- 2,000 a year, for at least five years.
- Job: the middle contact point of an air-film gripper. It keeps silicon, glass or circuit boards off the metal and must not scratch them.
- Seat, measured from the pocket's floor: 16 mm bore, 4.3 mm deep, with a 0.3 mm chamfer at its mouth; widened to 16.2 mm for the lowest 1.8 mm, then a 0.3 mm ramp. The floor has a groove on a 6.1 mm circle, 2 mm wide and 0.7 mm deep.
- The contact crown must stand 4.6 mm over the floor.
- Up to 10 N presses the workpiece on. It must let go as soon as the air stops.
- A later variant adds a soft rubber stud with a 5 mm shank in the middle.
- 0 to 60 °C. A fitter replaces the worn part from the front, without levering on the pocket's edge.

Notches, slits and a hollow back would mean milling from two sides, so over five years a mould pays. Acetal slides well and is softer than silicon or glass.

The work rests on a rounded bead 2 mm wide and 1.2 mm high. Four notches, 0.8 mm wide at the web, vent the space inside it, so no trapped low pressure holds the work.

The body has 0.1 mm of play in the bore. Four ribs, 0.25 mm oversize across the diameter, crush to hold it, and their lower ends spring into the widened part of the pocket. That catch remains when heat has eased the grip.

The back is hollowed 2 mm deep, leaving a 1.4 mm web and a similar outer wall, so the part cools evenly. A central sleeve with a 5 mm bore takes the rubber stud; four slits let it flex. A 1 mm hook passes through a slit and pulls the ring straight out. The gate is on the sleeve's foot, where the groove clears its stub.

The model, in FreeCAD:

```python
"""Centre ring. The middle spacer; the origin is the middle of its foot."""

from math import radians, sin, tan

import FreeCAD as App
import Part
from FreeCAD import Vector

EDGE_BREAK = 0.2
ROOT_R = 0.4
SPACER_LEAD_H = 0.8
SPACER_LEAD_W = 0.3
DRAFT = 1
RING_D = 16
RING_H = 4.6
RING_PLAY = 0.1  # between the ribs, which alone hold it
RING_RIBS = 4
RIB_PRESS = 0.25  # interference over the ribs, which crush: it pulls out with about 100 N
RIB_R = 0.3
RING_WALL = 1.5
WEB_T = 1.4
BEAD_R = 1
BEAD_H = 1.2
BEAD_PCD = 13.8
NOTCH_COUNT = 4
NOTCH_W = 0.8
NOTCH_FLANK = 10
NOTCH_R = 0.4
NOTCH_ANGLE = 45  # from the gate
SOCKET_D = 5
SLEEVE_D = 7.2
COLLAR_H = 0.6
COLLAR_ROOT_R = 0.15
SLIT_W = 1.2
SLIT_SPAN = 7.6
SLIT_R = 0.3
WEB_TOP = RING_H - BEAD_H
Z_AXIS = Vector(0, 0, 1)


def rounded_wire(points, radii):
    """A closed wire through the points, with each corner rounded to its radius (0: sharp)."""
    corners = []
    for i, (point, radius) in enumerate(zip(points, radii)):
        if radius:
            back = (points[i - 1] - point).normalize()
            ahead = (points[(i + 1) % len(points)] - point).normalize()
            middle = (back + ahead).normalize()
            half = back.getAngle(ahead) / 2
            reach = radius / tan(half)
            corners.append((point + back * reach,
                            point + middle * (radius / sin(half) - radius),
                            point + ahead * reach))
        else:
            corners.append((point,))
    edges = []
    for i, corner in enumerate(corners):
        edges.append(Part.LineSegment(corners[i - 1][-1], corner[0]).toShape())
        if len(corner) == 3:
            edges.append(Part.Arc(*corner).toShape())
    return Part.Wire(edges)


def half_section(*corners):
    """The face for a revolve about Z."""
    points = [Vector(corner[0], 0, corner[1]) for corner in corners]
    radii = [corner[2] if len(corner) == 3 else 0 for corner in corners]
    return Part.Face(rounded_wire(points, radii))


def crush_ribs(d, count):
    """Ribs for a pocket of diameter d, tapered at their feet."""
    crest = (d + RIB_PRESS) / 2
    taper_h = RIB_R / 2
    foot = Part.makeCone(RIB_R - taper_h, RIB_R, taper_h, Vector(crest - RIB_R, 0, SPACER_LEAD_H))
    rib = foot.fuse(Part.makeCylinder(RIB_R, WEB_TOP - SPACER_LEAD_H - taper_h,
                                      Vector(crest - RIB_R, 0, SPACER_LEAD_H + taper_h)))
    return [rib.rotated(Vector(), Z_AXIS, (180 + 360 * i) / count) for i in range(count)]


def slit_outline(z, growth=0):
    """The outline of a slit along X at height z, offset outwards by growth."""
    x, y = SLIT_SPAN / 2 + growth, SLIT_W / 2 + growth
    points = [Vector(-x, -y, z), Vector(x, -y, z), Vector(x, y, z), Vector(-x, y, z)]
    return rounded_wire(points, [SLIT_R + growth] * 4)


r, lean, hollow_h = (RING_D - RING_PLAY) / 2, tan(radians(DRAFT)), WEB_TOP - WEB_T
low_r = r - (WEB_TOP - SPACER_LEAD_H) * lean
wall_r = RING_D / 2 - RING_WALL

# Half-round bead
bead_r = BEAD_PCD / 2
low_z, high_z = WEB_TOP - (BEAD_H - BEAD_R), WEB_TOP + (BEAD_H - BEAD_R)
slot = Part.Wire([
    Part.LineSegment(Vector(bead_r + BEAD_R, 0, low_z), Vector(bead_r + BEAD_R, 0, high_z)).toShape(),
    Part.Arc(Vector(bead_r + BEAD_R, 0, high_z), Vector(bead_r, 0, high_z + BEAD_R),
             Vector(bead_r - BEAD_R, 0, high_z)).toShape(),
    Part.LineSegment(Vector(bead_r - BEAD_R, 0, high_z), Vector(bead_r - BEAD_R, 0, low_z)).toShape(),
    Part.Arc(Vector(bead_r - BEAD_R, 0, low_z), Vector(bead_r, 0, low_z - BEAD_R),
             Vector(bead_r + BEAD_R, 0, low_z)).toShape(),
])
bead = Part.Face(slot).revolve(Vector(), Z_AXIS, 360)

# Notches, which vent the room inside the bead so that the workpiece lets go
notch_h = 1.5 * BEAD_H  # to each side of the web's top
low_w = NOTCH_W / 2 - notch_h * tan(radians(NOTCH_FLANK))
high_w = NOTCH_W / 2 + notch_h * tan(radians(NOTCH_FLANK))
notch_x = bead_r - 2 * BEAD_R
notch = Part.Face(Part.makePolygon([
    Vector(notch_x, -low_w, WEB_TOP - notch_h), Vector(notch_x, low_w, WEB_TOP - notch_h),
    Vector(notch_x, high_w, WEB_TOP + notch_h), Vector(notch_x, -high_w, WEB_TOP + notch_h),
    Vector(notch_x, -low_w, WEB_TOP - notch_h),
])).extrude(Vector(4 * BEAD_R, 0, 0))
bead = bead.cut([notch.rotated(Vector(), Z_AXIS, NOTCH_ANGLE + i * 360 / NOTCH_COUNT)
                 for i in range(NOTCH_COUNT)])
flanks = [face for face in bead.Faces if isinstance(face.Surface, Part.Plane)]
bead = bead.makeFillet(NOTCH_R, [edge for flank in flanks for edge in flank.Edges])
bead = bead.common(Part.makeBox(2 * RING_D, 2 * RING_D, 2 * BEAD_H, Vector(-RING_D, -RING_D, WEB_TOP)))

# Disc with its lead-in, socket and collar
disc = half_section(
    (SOCKET_D / 2 + WEB_TOP * lean, 0), (low_r - SPACER_LEAD_W, 0), (low_r, SPACER_LEAD_H), (r, WEB_TOP),
    (SLEEVE_D / 2, WEB_TOP, COLLAR_ROOT_R), (SLEEVE_D / 2, WEB_TOP + COLLAR_H, EDGE_BREAK),
    (SOCKET_D / 2, WEB_TOP + COLLAR_H), (SOCKET_D / 2, WEB_TOP)).revolve(Vector(), Z_AXIS, 360)
ring = disc.multiFuse(bead.Solids + crush_ribs(RING_D, RING_RIBS)).removeSplitter()

# Hollow back
hollow = half_section(
    (SLEEVE_D / 2 - hollow_h * lean, 0), (wall_r + hollow_h * lean, 0),
    (wall_r, hollow_h, ROOT_R), (SLEEVE_D / 2, hollow_h, ROOT_R)).revolve(Vector(), Z_AXIS, 360)
ring = ring.cut(hollow)

# The slit socket grips the rubber stud of the sister version, and stays empty in this one.
# A 1 mm hook reaches through a slit under the web, and pulls a worn ring straight out.
collar_slit = Part.Face(slit_outline(WEB_TOP)).extrude(Vector(0, 0, COLLAR_H))
sleeve_slit = Part.makeLoft([slit_outline(WEB_TOP), slit_outline(0, WEB_TOP * lean)], True, True)
for slit in (collar_slit, sleeve_slit):
    for i in range(NOTCH_COUNT // 2):
        ring = ring.cut(slit.rotated(Vector(), Z_AXIS, NOTCH_ANGLE + i * 360 / NOTCH_COUNT))

result = ring.removeSplitter()
Part.show(result)
```
